A dial indicator's bezel is locked by pressing on its skirt. This plate passes the force of a hand screw to it. Heights are from the floor of a bracket's channel, lengths from the screw's axis, front positive.

- Channel: 5.6 mm wide, side walls 2 mm high, from −8.9 to +2.4.
- Screw: M2.5, threaded into the floor, with a 3.8 mm collar that bears on the plate and a 7.5 mm shank below it. The shank must not go deeper than 4 mm below the floor.
- Skirt: a cylinder of 27.5 mm radius, its crown 1.5 mm below the floor, from +3.5 to +8.5. Sliding markers pass in front of +7.5.
- Finger torque up to 0.2 N m, about 400 N in the screw.
- Half a turn must free the bezel. The plate may not swing round.
- 200,000 a year.

It works as a strap clamp: a heel on the channel's floor, a toe on the skirt, the screw between. The heel's middle is 7.75 mm behind the screw and the toe's 5.15 mm in front, so the toe gets 7.75 / 12.9 = 60% of the force, about 240 N.

The bending moment at the screw is 240 × 5.15 = 1240 N mm. Beside the 2.8 mm hole 2.5 mm of width remains, and at 3.7 mm thick the stress is about 220 MPa. That is high for sintered stainless steel, so the grade must be chosen to yield above it.

The top lies 4.1 mm above the floor, so the shank ends 3.4 mm down and never bottoms. At 5.3 mm wide, the plate is kept from turning by the channel's walls. The toe ends at +6, short of the markers.

Its side profile is constant across the width, so it is pressed in that direction and only the hole is drilled.

CAD program (CadQuery, mm):

```python
"""Clamp plate. A strap clamp: its heel stands in the bracket's channel, its toe on the bezel's skirt.

The origin is on the bezel's axis, 29 mm below the channel's floor and 3 mm behind the screw's axis; y points up, z to the front."""

from math import radians, tan
import cadquery as cq

LEAD = 0.4
FINE_DRAFT = 0.6
CORNER = 0.8
SKIRT_R = 27.5
BAND_Z = 11.5
STRAP_W = 5.3
STRAP_TOP = 33.1
STRAP_STEP = 31.6
CHANNEL_Y, CLAMP_Z, STRAP_T, STRAP_HOLE = 29, 3, 3.7, 2.8
HEEL, TOE = (-5.5, -4), (7.3, 9)  # from and to along z


def slope(length, angle):
    return length * tan(radians(angle))


under, toe = STRAP_TOP - STRAP_T, SKIRT_R - slope(BAND_Z - TOE[1], FINE_DRAFT)

# The clamp plate's side, as (y, z).
section = [
    (CHANNEL_Y, HEEL[0]),
    (STRAP_TOP, HEEL[0]),
    (STRAP_TOP, TOE[1] - CORNER),
    (STRAP_STEP, TOE[1] - CORNER),
    (STRAP_STEP, TOE[1]),
    (toe, TOE[1]),
    (toe, TOE[0]),
    (under, TOE[0]),
    (under, HEEL[1] + LEAD),
    (CHANNEL_Y, HEEL[1]),
]

strap = cq.Workplane("YZ").polyline(section).close().extrude(STRAP_W / 2, both=True)
strap = strap.edges("|X and >Y").fillet(CORNER)
strap = strap.edges("|X").edges(cq.selectors.NearestToPointSelector((0, under, TOE[0]))).fillet(LEAD)
strap = strap.faces(">Y").workplane(origin=(0, 0, CLAMP_Z)).hole(STRAP_HOLE)

result = strap
```
